- The round body between a back plate and a port plate. A selector turning inside must meet 24 ports, so the two plates may not turn against each other.
- Datum: housing axis, at the back plate's front face. The back plate is 8 mm thick and can be reached from behind.
- The port plate's rim, 166 mm across, sits at 121 mm. Its spigot, 155.9 mm across, reaches 9 mm back inside. No screw may show on its face.
- The selector's axis lies 10 mm below. Its disc and blade sweep a radius of 65.3 mm about that axis, from 95 to 109 mm. All else stays within 73 mm of the datum axis.
- Outside, a cover ring of 168.8 mm bore must slide over it.
- A hand may lean on the port plate with 200 N.
- 60 a year.

Two plates on one axis ask for a turned tube. Here it is 6061, 168 mm outside and 121 mm long, painted black.

The front bore is 156 mm for the spigot. It runs 30 mm deep although the spigot needs only 9, because the blade sweeps out to 75.3 mm from the housing's axis and so clears the wall by 2.7 mm. Behind that the bore narrows to 152 mm. The 8 mm wall takes four M4 threads on an 80 mm radius, with 2 mm of metal on either side.

Screws alone would let the plates turn within their holes. Two 4 mm dowels set the back plate, and a 2.5 mm dowel at the top sets the port plate. That one is held by four countersunk M3 screws through the rim from outside, so its face stays clear.

The 200 N push makes 200 x 137 = 27 N m at the back, which the four M4 carry easily.

CAD program (build123d, mm):

```python
"""Indexer housing."""

import math
from typing import NamedTuple
from build123d import *

PITCH = {3: 0.5, 4: 0.7, 5: 0.8, 6: 1, 8: 1.25, 10: 1.5, 12: 1.75}
CLEAR = {3: 3.4, 4: 4.5, 5: 5.5, 6: 6.6, 8: 9, 10: 11, 12: 12.5}
SINK = 2.24  # ISO 10642 head, in diameters
DOWEL_PLAY = 0.03
POINT = math.tan(math.radians(31))  # length of a twist drill's point, in radii
BLOCK_H = 30
CARRIAGE_T = 4
WEB_BACK = -BLOCK_H
WEB_FRONT = WEB_BACK - CARRIAGE_T
FACE_Y = -224
PLATE_RIM = 16
SPIGOT_D = 156
HOUSING_D, HOUSING_BORE, HOUSING_SCREW_R, DIAGONALS = 168, 152, 80, (45, 135, 225, 315)
HOUSING_SCREWS_AT, RIM_SCREW = (25, 90, 155, 270), 5
HOUSING_DOWEL, HOUSING_DOWELS_AT, CLOCK_DOWEL, CLOCK_AT = (4, 16), (0, 180), (2.5, 10), (0, 80.5)
INDEXER_STANDOFF, BACK_T = 45, 8
BACK_Y = WEB_FRONT - INDEXER_STANDOFF
HOUSING_L = BACK_Y - BACK_T - FACE_Y - PLATE_RIM
UP = (0, 0, 1)
DOWN = (0, 0, -1)


class Drilled(NamedTuple):
    """A hole: where it starts, its way, finished diameter and depth; thread pitch, countersink and whether it is reamed."""

    at: tuple
    along: tuple
    d: float
    depth: float
    blind: bool = False
    pitch: float = 0
    sink: float = 0
    reamed: bool = False


def tapped(at, along, d, depth, blind=False):
    return Drilled(at, along, d, depth, blind, PITCH[d])


def dowelled(at, along, d, depth):
    """A blind reamed hole that takes a dowel so deep."""
    return Drilled(at, along, d, depth + 1.5, blind=True, reamed=True)


def sin(degrees):
    return math.sin(math.radians(degrees))


def cos(degrees):
    return math.cos(math.radians(degrees))


def polar(r, degrees, centre=(0, 0)):
    return centre[0] + r * cos(degrees), centre[1] + r * sin(degrees)


def drill(holes):
    """Cuts holes in the part being built. Threads stand at their major diameter; the tap drill runs three pitches further."""
    for hole in holes:
        r, core = hole.d / 2, (hole.d - hole.pitch) / 2
        mouth = [(hole.sink / 2, -1), (hole.sink / 2, 0), (r, hole.sink / 2 - r)] if hole.sink else [(r, -1)]
        end = hole.depth + 3 * hole.pitch
        run_out = [(core, hole.depth), (core, end)] if hole.pitch else []
        floor = [*run_out, (0, end + core * POINT)] if hole.blind else [(0, hole.depth)]
        turn([(0, -1), *mouth, (r, hole.depth), *floor], Plane(hole.at, z_dir=hole.along), Mode.SUBTRACT)


def turn(profile, plane=Plane.XY, mode=Mode.ADD):
    """Revolves an outline of (radius, height) about the plane's normal; a corner with a third number is reached by an arc of that radius, hollow if negative."""
    with BuildSketch(plane * Plane.XZ.location) as half:
        with BuildLine():
            for a, b in zip(profile, [*profile[1:], profile[0]]):
                RadiusArc(a[:2], b[:2], -b[2]) if len(b) > 2 else Line(a[:2], b[:2])
        make_face()
    revolve(half.sketch, Axis(plane.origin, plane.z_dir), mode=mode)


HOUSING_PROFILE = [(HOUSING_BORE / 2, 0), (HOUSING_D / 2, 0), (HOUSING_D / 2, HOUSING_L - 1), (HOUSING_D / 2 - 1, HOUSING_L), (SPIGOT_D / 2 + 0.5, HOUSING_L),
                   (SPIGOT_D / 2, HOUSING_L - 0.5), (SPIGOT_D / 2, HOUSING_L - 30), (HOUSING_BORE / 2, HOUSING_L - 32)]
HOUSING_HOLES = [
    *[tapped((*polar(HOUSING_SCREW_R, a), 0), UP, 4, 10, blind=True) for a in HOUSING_SCREWS_AT],
    *[dowelled((*polar(HOUSING_SCREW_R, a), 0), UP, HOUSING_DOWEL[0] + DOWEL_PLAY, HOUSING_DOWEL[1] - BACK_T) for a in HOUSING_DOWELS_AT],
    dowelled((*CLOCK_AT, HOUSING_L), DOWN, CLOCK_DOWEL[0], CLOCK_DOWEL[1] - 3),
    *[Drilled((*polar(HOUSING_D / 2, a), HOUSING_L - RIM_SCREW), (*polar(-1, a), 0), CLEAR[3], 7, sink=SINK * 3 + 0.4) for a in DIAGONALS],
]

with BuildPart() as housing:
    turn(HOUSING_PROFILE)
    drill(HOUSING_HOLES)

result = housing.part
```
